One of two hooks that hang a box on a busway's side rail, this one sits at the box's end; 1,500 a year. Use the box's corner as datum: x from the end panel's outer face towards the box's middle, y from the back wall's plane towards the busway, z up from the rail's top edge.

The rail's top is folded back and occupies y 5 to 26; behind the fold it is hollow. The hook stands on that top edge at z 0 and must reach down behind the fold. The box is hung on tilted 30 degrees and swung home.

It fixes to the end panel, which is flat up to z 25.5 and runs 230 mm back from the wall. The panel is 1.5 mm steel and is painted after assembly.

Loads: 110 N downward while hanging, and 210 N pulling the box away from the busway, taken behind the fold.

The pull behind the fold sizes this part. It is 3 mm S235, laser cut and bent, and powder coated with the box.

A band 25 mm high lies flat on the end panel for 32 mm, where it is welded, and runs straight out over the rail. It turns 90 degrees behind the fold, then 72 degrees back towards the wall. Its lower edges stand on the rail at two places about 24 mm apart, so the hook does not rest on a single edge.

A tongue drops 14 mm behind the fold, its face at y 26. It joins the band over 12.5 mm. With the 210 N at its very tip, the root sees 210 x 14 / (12.5 x 3² / 6) = 157 MPa, below the steel's 235 MPa. A 3 mm relief separates the tongue from the bend above it, and its lower corners are rounded.

The model, in build123d:

```python
"""End hook. The origin and z are the brief's, but x and y run the other way: the box's middle lies towards -x, the busway towards -y."""

from math import cos, radians, sin
from build123d import *

RELIEF = 3
PLATE = 3  # the hook's sheet, and its inside bend radius
HOOK_BAND = 25
HOOK_OUT = 29
HOOK_DROP = 14
END_FACE, END_WING, END_WING_ANGLE, END_PAD = 20, 15, 72, 32


def step(point, length, angle):
    return point[0] + length * cos(radians(angle)), point[1] + length * sin(radians(angle))


def at_y(y):
    """Sketch plane in x and z; it faces the busway."""
    return Plane.XZ.offset(-y)


def span(x0, x1, y0, y1, r=0):
    """Rectangle between two pairs of sides."""
    with BuildSketch() as sketch:
        with Locations(((x0 + x1) / 2, (y0 + y1) / 2)):
            Rectangle(abs(x1 - x0), abs(y1 - y0))
        if r:
            fillet(sketch.vertices(), r)
    return sketch.sketch


def bent(path, t, r):
    """Section of bent sheet about its middle line, with inside radius r."""
    with BuildSketch() as sketch:
        with BuildLine():
            FilletPolyline(*path, radius=r + t / 2)
        trace(line_width=t)
    return sketch.sketch


face = PLATE / 2 - HOOK_OUT
wing = (-END_FACE, face)
with BuildPart() as part:
    with BuildSketch():  # web, face and wing
        add(bent([(PLATE / 2, END_PAD), (PLATE / 2, face), wing, step(wing, END_WING, 180 - END_WING_ANGLE)], PLATE, PLATE))
    extrude(amount=HOOK_BAND)
    with BuildSketch(at_y(PLATE - HOOK_OUT)) as tongue:  # relieved under the web's bend
        add(span(1.5 * PLATE - END_FACE, PLATE, -HOOK_DROP, 0))
        add(span(-PLATE, PLATE, -RELIEF, 0), mode=Mode.SUBTRACT)
        fillet(tongue.vertices().group_by(Axis.Y)[0], PLATE / 2)
    extrude(amount=PLATE)

result = part.part
```
